This part carries five sockets into a hot gauge's skirt. Datum: its seat on the housing z = 0, gauge toward +z, gauge key toward +x; mm.
- Skirt: bore 38.8, floor z = 33, rim z = 8.3 on a gasket 4 long when free, squeezed 0.6. Key 2.8 wide, in to radius 17.4.
- Pins: (9, 0), (3.5, ±3.5), grid (3.5, -10), collector (-12, 0), unused (-2, 0), (3.5, 10).
- Sockets: body 4.2, z 5 to 14; front 3.1, to z = 27.2; 0.3 side float; 4.8 sleeves behind. The collector's sits in a 9 mm tube ending at z = 26.8.
- Earth strip: 8.4 wide at x = 14.65, springing out to radius 20 at z = 21.
- Lock ring: lip bore 37.5, z 0.2 to 2.2; bore 45 above.
- Housing: 6.2 holes at radius 13.5, 120° and 240°; 2.9 screws there and at 28°, 9 deep.
- 565 V, 5.7 creepage, 120 °C.

Live contacts at 565 V and 120 °C call for a stiff, heat-resistant insulator with accurate holes, so it is moulded in PPS-GF40.

The body is 38 mm across at the face, with a chamfer that finds the skirt. A 41.4 mm flange from z = 2.4 to 4.9 carries the gasket and keeps the ring's lip captive. The keyway is 3 mm wide and flared at its mouth. Behind it a pocket opens through the side, for the earth strip and the passing key.

Each power bore is 4.8 mm at a step at z = 14.2 and continues at 3.7 mm, so the socket floats 0.3 mm and can't be pulled out. Countersinks lead the pins in. The face is at z = 30, 2.8 mm above the sockets, so the shortest creepage from the grid is 2 × 2.8 + 6.5 - 5.3 = 6.8 mm.

The inside is cored from behind, leaving walls round bores and screw bosses. Two 6 mm spigots place it in the housing.

CAD program (CadQuery, mm):

```python
"""Insulator."""

from math import cos, radians, sin, tan
import cadquery as cq

WALL, PLAY = 2, 0.2
DRAFT, FINE_DRAFT = 1, 0.5
PILOT_D = 2.5
CLEAR_D = 3.2
BOSS_D = 6
FACE_D, FACE_Z, FACE_T, FACE_LEAD = 38, 30, 3, 1.2
ROW_X, ROW_NEAR, ROW_END = 3.5, 3.5, 10
POWER = {"COM": (9, 0), "FIL1": (ROW_X, ROW_NEAR), "FIL2": (ROW_X, -ROW_NEAR), "GRID": (ROW_X, -ROW_END)}
ION_X = -12
SOCKETS = {**POWER, "ION": (ION_X, 0)}
BORES = [*POWER.values(), (-2, 0), (ROW_X, ROW_END)]
HOLES = [*BORES, SOCKETS["ION"]]
HOLE_D, LEAD_IN, WELL_D, WELL_DEPTH = 3.7, 0.8, 7.5, 1.8
KEY_W, KEY_X, KEY_FLARE = 3, 17, 0.4
MARKS = [(-9, 8.5, 7), (12.5, 8.5, 5)]  # ejector marks: x, y to each side, diameter
FLANGE_D, FLANGE_Z, FLANGE_T, NECK_D, HOLLOW_D = 41.4, 2.4, 2.5, 37, 33.6
TOWER_W, FACE_SCREW_R, FACE_SCREW_AT, FACE_PILOT_D = 7.6, 13.5, (120, -120, 28), 2.6
BODY_D = 4.2
BODY_L = 9
BODY_Z = 5
FLOAT = 0.3
STEP_Z = BODY_Z + BODY_L + PLAY
SCREEN_D = 9
LEAF_W = 8.4
POCKET_X = 14.6


def lean(height, angle=FINE_DRAFT):
    return height * tan(radians(angle))


def polar(radius, angle):
    return radius * cos(radians(angle)), radius * sin(radians(angle))


FACE_SCREWS = [polar(FACE_SCREW_R, at) for at in FACE_SCREW_AT]
SPIGOTS = FACE_SCREWS[:2]


def turned(*profile):
    """A solid of revolution about z from (radius, z) corners."""
    return cq.Workplane("XZ").polyline(profile).close().revolve(360, (0, 0), (0, 1))


def cones(bottom_r, top_r, height, points):
    """Upright cones standing on (x, y, z) points."""
    solids = [cq.Solid.makeCone(bottom_r, top_r, height, cq.Vector(*point)) for point in points]
    return cq.Workplane(obj=cq.Compound.makeCompound(solids))


def insulator_body():
    r, neck, flange, top = FACE_D / 2, NECK_D / 2, FLANGE_D / 2, FLANGE_Z + FLANGE_T
    return turned((0, 0), (neck, 0), (neck, FLANGE_Z), (flange, FLANGE_Z), (flange - lean(FLANGE_T, DRAFT), top), (r + lean(FACE_Z - top), top),
                  (r, FACE_Z - WALL), (r - FACE_LEAD, FACE_Z), (0, FACE_Z))


def insulator_room():
    # The hollow round the contacts' walls and the screw bosses, the bores in them, and the earth spring's pocket
    deep = FACE_Z - FACE_T
    walls = (
        cq.Workplane("XY", origin=(0, 0, deep))
        .rect(FACE_D, TOWER_W)
        .extrude(-deep, taper=FINE_DRAFT)
        .moveTo(ROW_X, 0)
        .slot2D(2 * ROW_END + TOWER_W, TOWER_W, 90)
        .extrude(-deep, taper=FINE_DRAFT)
        .moveTo(ROW_X, 0)
        .rect(POCKET_X - ROW_X, BOSS_D, centered=False)
        .extrude(-deep, taper=FINE_DRAFT)
        .moveTo(POCKET_X - 1.5, 0)
        .rect(FACE_D / 4, LEAF_W + 2 * WALL, centered=(False, True))
        .extrude(-deep, taper=FINE_DRAFT)
        .moveTo(ION_X, 0)
        .circle(SCREEN_D / 2 + WALL)
        .extrude(-deep, taper=FINE_DRAFT)
    )
    boss_w = BOSS_D + 3 * PLAY
    for at in FACE_SCREW_AT:
        walls = (
            walls.moveTo(*polar(FACE_SCREW_R + WALL, at))
            .slot2D(2 * WALL + boss_w, boss_w, at)
            .extrude(-deep, taper=FINE_DRAFT)
        )
    room = (
        cq.Workplane("XY")
        .circle(HOLLOW_D / 2)
        .extrude(deep, taper=FINE_DRAFT)
        .cut(walls)
        .pushPoints(BORES)
        .circle(BODY_D / 2 + FLOAT + lean(STEP_Z))
        .extrude(STEP_Z, taper=FINE_DRAFT)
        .pushPoints(FACE_SCREWS)
        .circle(FACE_PILOT_D / 2)
        .extrude(deep, taper=FINE_DRAFT)
        .moveTo(ION_X, 0)
        .circle((SCREEN_D + PLAY) / 2 + lean(deep))
        .extrude(deep, taper=FINE_DRAFT)
        .moveTo(POCKET_X, 0)
        .rect(FACE_D / 4, LEAF_W + 2 * (PLAY + lean(deep)), centered=(False, True))
        .extrude(deep, taper=FINE_DRAFT)
        .intersect(insulator_body())
    )
    screws = [(x, y, -WALL * ((x, y) in SPIGOTS)) for x, y in FACE_SCREWS]
    return room.union(cones(CLEAR_D / 2, PILOT_D / 2, WALL + 0.5, screws))


key, flare = KEY_W / 2, KEY_W / 2 + KEY_FLARE

# Spigots that place it in the housing
spigots = cq.Workplane("XY").pushPoints(SPIGOTS).circle(BOSS_D / 2).extrude(PLAY - WALL, taper=DRAFT)
insulator = insulator_body().union(spigots).cut(insulator_room())

# Keyway, flared at its mouth
keyway = (
    cq.Workplane("YZ", origin=(KEY_X, 0, FACE_Z))
    .polyline([(-key, -FACE_T), (key, -FACE_T), (key, -1), (flare, 0), (-flare, 0), (-key, -1)])
    .close()
    .extrude(FACE_T)
)
insulator = insulator.cut(keyway)

# Pin holes with their lead-ins, the collector's well and the ejector marks
insulator = (
    insulator
    .cut(cones(HOLE_D / 2, HOLE_D / 2 + lean(FACE_Z - STEP_Z, DRAFT), FACE_Z - STEP_Z, [(x, y, STEP_Z) for x, y in HOLES]))
    .cut(cones(HOLE_D / 2, HOLE_D / 2 + LEAD_IN, LEAD_IN, [(x, y, FACE_Z - LEAD_IN) for x, y in HOLES]))
    .cut(cones(WELL_D / 2 - LEAD_IN, WELL_D / 2, WELL_DEPTH, [(ION_X, 0, FACE_Z - WELL_DEPTH)]))
)
for x, y, d in MARKS:
    marks = cq.Workplane("XY", origin=(0, 0, FACE_Z)).pushPoints([(x, y), (x, -y)]).circle(d / 2).extrude(-0.15)
    insulator = insulator.cut(marks)

result = insulator
```
